A toy grabber needs a tension member between its trigger and the slider that closes its jaws. It runs straight, and the distance between its two bearing faces is 331.4 mm.

From the front bearing face: the slider has a pocket 4.9 mm wide and 1.9 mm long ahead of that face, and a slot 2.2 mm wide behind it. The slider is hooked on from the side. A return spring of 5.3 mm inside diameter must pass over the front end first. Guides 2.4 mm wide, which close round it from the side, stand at about 28, 289 and 302 mm. The rear end will be moulded into the ABS trigger, in a block 7 mm wide. Keep the pressure on that plastic below 15 MPa.

A child's squeeze pulls with 45 N, at most 150 N; the spring keeps 4.5 N on it at rest. Length errors delay the jaws' closing, and there are only 2 mm to spare. Part of it is open to sticky hands. Quantity: 200,000 a year.

Only tension has to be carried, but a cord would stretch and need its length set on every toy. A wire with a head formed at each end is cut to length once and needs no fastener.

At 2 mm it lies freely in the slider's 2.2 mm slot and runs freely in the 2.4 mm guides, which its heads never have to pass. The hardest squeeze gives 150 / 3.14 = 48 MPa and a stretch of 150 × 331 / (205,000 × 3.14) = 0.08 mm, far below the 2 mm to spare.

The heads are 4.4 mm across and 1.5 mm long. That fits the pocket and lets the spring pass. The ring round the shank has 12 mm², so the ABS of the trigger sees 12 MPa.

Upsetting the ends asks for a soft, ductile wire, hence C10C. Zinc plating protects it from sticky hands. Both ends are the same, so the rod can go into the trigger's mould either way round.

The part in FreeCAD (millimetres):

```python
"""Pull rod. A wire along x with a head upset at each end, so that it fits either way round."""

import FreeCAD as App
import Part
from FreeCAD import Vector
from math import cos, radians, sin, sqrt

CRANK_R = 12
CRANK_ANGLE = 78
LINK_LONG = 13
SLIDER_CATCH = 7.5  # the rod's front head bears here
ROD_D = 2
ROD_HEAD_D = 4.4
ROD_HEAD_HIGH = 1.5
HANDLE_X = 273
TRIGGER_X = 86
TRIGGER_CATCH = -12
CRANK = (CRANK_R * cos(radians(CRANK_ANGLE)), CRANK_R * sin(radians(CRANK_ANGLE)))
SLIDER_X = CRANK[0] + sqrt(LINK_LONG**2 - CRANK[1] ** 2)
ROD_LONG = HANDLE_X + TRIGGER_X + TRIGGER_CATCH - SLIDER_X - SLIDER_CATCH

X_AXIS = Vector(1, 0, 0)

rod = Part.makeCylinder(ROD_D / 2, ROD_LONG, Vector(0, 0, 0), X_AXIS)
heads = [
    Part.makeCylinder(ROD_HEAD_D / 2, ROD_HEAD_HIGH, Vector(x, 0, 0), X_AXIS)
    for x in (-ROD_HEAD_HIGH, ROD_LONG)
]

result = rod.multiFuse(heads).removeSplitter()
Part.show(result)
```
